A gear for a micro servo that takes the motor's drive and passes it on more slowly. Heights are from the servo's base, in mm.
- Turns freely on a fixed steel pin, 1.2 diameter. A boss 2.5 wide surrounds the pin's foot up to 18.55; the deck round it is at 18.0.
- Driven by a brass pinion 6.1 away: 9 teeth, module 0.2, 20°, 0.36 thick, tip radius 1.17, from 17.95 to 19.55. Reduction 5.67:1.
- Drives an acetal wheel 6.75 away, on the other side: 35 teeth, module 0.3, 25°, 0.31 thick, tip radius 5.42, from 19.5 to 20.5. Reduction 3.5:1.
- A 2.4 bush stands on that second axis up to 19.3.
- The next gear on the pin starts at 20.9.
- 9 mN m at stall, 3,600 rpm, greased, damp air.
- Quantity: 200,000 a year.

The two reductions fix 51 teeth for the wheel and 10 for the pinion above it. Both are moulded in one piece, so no joint has to carry the torque.

PA6 is unlike both mates, brass and acetal, and its sizes are set for the conditioned state because it swells in damp air. The pinion's teeth carry 9 mN m / 1.36 mm = 6.6 N, so they are 0.58 mm thick.

The wheel is 0.8 mm thick and lies between 18.3 and 19.1, which leaves 0.4 mm under the acetal wheel. Its tip radius of 5.31 mm clears the bush by 0.24. To sit that low it has a recess, 2.8 mm wide and 0.3 deep, that takes in the pin's boss with 0.05 mm of end play.

The bore is 1.24 mm. Three wells 0.3 mm deep under the wheel keep the gate stubs off the deck.

CAD program (CadQuery, mm):

```python
"""First gear. It is drawn from the wheel's underside, so z = 0 here is 18.3 above the servo's base."""

from math import acos, atan2, cos, degrees, hypot, radians, sin, tan
import cadquery as cq

BORE_PLAY = 0.04
END_PLAY = 0.05  # at each thrust face, so 0.15 in a stack of gears
PIN_BOSS_TOP = 18.55
# module, teeth, pressure, thickness, tip_r, root_r, blend
FIRST_WHEEL = (0.2, 51, 20, 0.3, 5.31, 4.88, 0.07)
FIRST_PINION = (0.3, 10, 25, 0.58, 1.9, 1.27, 0.1)
FIRST_FACE = 0.8
SECOND_FACE = 1.0
WHEEL_GAP = 0.4
BOSS_RECESS_D, BOSS_RECESS_DEPTH = 2.8, 0.3  # the pin's boss reaches into the first wheel
FIRST_Z = PIN_BOSS_TOP + END_PLAY - BOSS_RECESS_DEPTH  # underside of each wheel
SECOND_Z = FIRST_Z + FIRST_FACE + WHEEL_GAP
THIRD_Z = SECOND_Z + SECOND_FACE + WHEEL_GAP
GATES, GATE_R, GATE_WELL_D, GATE_SINK = 3, 3.4, 1.5, 0.3  # each gate's stub stays in a well under the wheel
BORE_LEAD = 0.15
PIN_D = 1.2


def polar(radius, angle):
    return radius * cos(radians(angle)), radius * sin(radians(angle))


def blended_flank(points, root_centre, root_arc_r, blend):
    """The flank above its root blend, then the blend's middle and its end on the root arc."""
    flank = cq.Edge.makeSpline([cq.Vector(*p) for p in points])

    def blend_centre(d):
        return flank.positionAt(d) + cq.Vector(0, 0, 1).cross(flank.tangentAt(d)) * blend

    # slide the blend's circle up the flank until it touches the root arc
    low = 0
    high = (root_centre - flank.positionAt(0)).dot(flank.tangentAt(0)) / flank.Length()
    for _ in range(40):
        d = (low + high) / 2
        if (blend_centre(d) - root_centre).Length > root_arc_r - blend:
            low = d
        else:
            high = d

    centre = blend_centre(high)
    upper = [flank.positionAt(high + (1 - high) * k / 8) for k in range(9)]
    end = root_centre + (centre - root_centre).normalized() * root_arc_r
    middle = centre + (upper[0] + end - centre * 2).normalized() * blend
    return upper, middle, end


def gear_outline(gear, z, tooth_at=None, gap_at=None):
    """Involute teeth with rounded roots; a tooth or a gap points along the angle given."""
    module, teeth, pressure, thickness, tip, root, blend = gear
    pressure, half_pitch = radians(pressure), 180 / teeth
    base = module * teeth / 2 * cos(pressure)
    foot = root + 0.25 * module

    def half_tooth(radius):
        roll = acos(min(1, base / radius))
        return degrees(thickness / (module * teeth) + tan(pressure) - pressure - tan(roll) + roll)

    radii = [foot + (tip - foot) * k / 4 for k in range(5)]
    first = gap_at + half_pitch if tooth_at is None else tooth_at

    # the root arc runs from foot to foot through the root circle
    foot_depth = foot * cos(radians(half_pitch - half_tooth(foot)))
    root_centre_r = (foot**2 - root**2) / (2 * (foot_depth - root))
    flank, blend_middle, blend_end = blended_flank(
        [polar(r, half_tooth(r)) for r in radii],
        cq.Vector(*polar(root_centre_r, half_pitch)),
        root_centre_r - root,
        blend,
    )

    def place(point, middle, side):
        return polar(hypot(point.x, point.y), middle + side * degrees(atan2(point.y, point.x)))

    outline = cq.Workplane("XY", origin=(0, 0, z)).moveTo(*place(flank[0], first, -1))
    for middle in (first + 2 * half_pitch * k for k in range(teeth)):
        following = middle + 2 * half_pitch
        rising, falling = ([place(p, middle, side) for p in flank] for side in (-1, 1))
        outline = (
            outline.spline(rising[1:], includeCurrent=True)
            .lineTo(*falling[-1])
            .spline(falling[-2::-1], includeCurrent=True)
            .threePointArc(place(blend_middle, middle, 1), place(blend_end, middle, 1))
            .threePointArc(polar(root, middle + half_pitch), place(blend_end, following, -1))
            .threePointArc(place(blend_middle, following, -1), place(flank[0], following, -1))
        )
    return outline.close()


wheel = FIRST_WHEEL
face = FIRST_FACE
wheel_gap_at = 180
pinion = FIRST_PINION
height = THIRD_Z - END_PLAY - FIRST_Z
pinion_tooth_at = 0
bore = PIN_D + BORE_PLAY
recess = BOSS_RECESS_DEPTH

gear = gear_outline(wheel, 0, gap_at=wheel_gap_at).extrude(face)
gear = gear.union(gear_outline(pinion, face, tooth_at=pinion_tooth_at).extrude(height - face))

# the boss recess, the bore's lead-in and the bore
pin_hole = (
    cq.Workplane("XZ")
    .polyline(
        [
            (0, 0),
            (BOSS_RECESS_D / 2, 0),
            (BOSS_RECESS_D / 2, recess),
            (bore / 2 + BORE_LEAD, recess),
            (bore / 2, recess + BORE_LEAD),
            (bore / 2, height),
            (0, height),
        ]
    )
    .close()
    .revolve(360, (0, 0, 0), (0, 1, 0))
)

well = cq.Solid.makeCone(GATE_WELL_D / 2, GATE_WELL_D / 2 - GATE_SINK / 2, GATE_SINK)
gate_wells = cq.Workplane("XY").polarArray(GATE_R, 0, 360, GATES).eachpoint(lambda loc: well.moved(loc))

result = gear.cut(pin_hole).cut(gate_wells)
```
